This is the part on which a 0.1 mm metal diaphragm closes a small valve for acetylene and nitrogen, at 1.5 bar in service and 17 bar by rating. It lies in a steel pocket 8.00 mm in diameter and 3.85 mm deep, whose 1 mm wall can be bent in by 0.4 mm at its rim, over a gas passage of 4.6 mm; measured from the pocket's floor, the foil's underside comes down on the axis from 4.7 mm (open) to 4.1 mm (shut), backed by a crown of 40 mm radius. One valve in ten is shut by a spring that presses with 290 N, the rest by hand; the room is at 10 to 40 °C, and the yearly need is 2,000.

A foil 0.1 mm thick can't seal on bare steel without being marked, so the seat must give way a little and still not creep out of place. PCTFE does this and suits the gas. The ring is turned from rod.

It is 4.25 mm high. Where the crowned foil meets its inner edge, that gives a squeeze of about 0.08 mm. It also stands 0.4 mm above the pocket's wall, so the foil can follow as the plastic beds in, before it would meet steel.

The top edge has a 0.8 mm chamfer. The wall's rim is bent in over its lower half and locks the ring down; the upper half stays free. What remains is a flat ring from 4.6 to 6.5 mm, about 16 mm², and the spring's 290 N puts 18 MPa on it.

The outside is 8.08 mm, a press fit that keeps gas from creeping round the ring. A 0.3 mm chamfer at the bottom leads it in. The hole matches the 4.6 mm passage.

The model, in build123d:

```python
"""Valve seat."""

from build123d import *

BORE = 4.6
LEAD_IN = 0.3
SEAT_D = 8
SEAT_H = 4.25
SEAT_EDGE = 0.8
UP, CUT = (Align.CENTER, Align.CENTER, Align.MIN), Mode.SUBTRACT


def step(d, z0, z1, mode=Mode.ADD):
    """A cylinder on the z axis."""
    with Locations((0, 0, z0)):
        Cylinder(d / 2, z1 - z0, align=UP, mode=mode)


def bore(d, z0, z1):
    step(d, z0, z1, CUT)


def rim(part, d, z):
    """The circular edge of that diameter at that height."""
    return part.edges().filter_by(GeomType.CIRCLE).filter_by(lambda e: abs(2 * e.radius - d) + abs(e.arc_center.Z - z) < 0.01)


def ring(outer, inner, high):
    with BuildPart() as part:
        step(outer, 0, high)
        bore(inner, 0, high)
    return part.part


d = SEAT_D + 0.08  # pressed in
with BuildPart() as seat:
    add(ring(d, BORE, SEAT_H))
    chamfer(rim(seat, d, SEAT_H), SEAT_EDGE)
    chamfer(rim(seat, d, 0), LEAD_IN)

result = seat.part
```
